- Closes the two ends of a short drawbar at the back of a tracked underwater robot. At the rear end it also passes the recovery pull into the bar.
- The drawbar is square tube, 70 × 70 mm with 3 mm walls and outside corners of 6 mm radius, cut square.
- A towing eye stands upright on the middle of the rear end. Its edge there is 15 mm thick and 64 mm high.
- The eye pulls straight away from the tube with 10 kN.
- Nothing may stand out past the tube's sides.
- It lives in sludge and dirty water, and the tube must stay dry inside.
- One piece should serve both ends: 80 a year.

The pull sets the thickness. The eye loads the plate along its middle, and the tube's side walls hold it 67 mm apart, centre to centre. Taken as a simple beam, 10,000 × 67 / 4 = 168 N m on a section 67 wide and 12 thick gives 104 MPa. S355 yields at 355. A 6 mm plate would reach 417 MPa by the same sum.

The plate is 67 mm square, 1.5 mm smaller than the tube on every side. That leaves a ledge on the tube's end for a weld all round, which seals the tube and stays within its sides. The corners have a 4.5 mm radius, so the ledge runs evenly round the tube's own corners.

It is a flat laser-cut blank without holes, welded on and painted with the chassis. The front end carries no pull and could be thinner, but a second thickness would save little steel and add a piece to keep apart.

CAD program (build123d, mm):

```python
"""Drawbar plate."""

from build123d import *

BOX_WALL = 3
CROSS_SIZE = 70
DRAWBAR_PLATE_T = 12


def plate(shape, t, *holes):
    """A plate of that outline, t thick about z = 0, with rows of round holes (diameter, centres)."""
    with BuildPart() as part:
        with BuildSketch():
            add(shape)
            for d, centres in holes:
                with Locations(*centres):
                    Circle(d / 2, mode=Mode.SUBTRACT)
        extrude(amount=t / 2, both=True)
    return part.part


w = CROSS_SIZE
h = CROSS_SIZE
t = DRAWBAR_PLATE_T

with BuildSketch() as shape:
    RectangleRounded(w - BOX_WALL, h - BOX_WALL, 1.5 * BOX_WALL)

result = plate(shape.sketch, t)
```
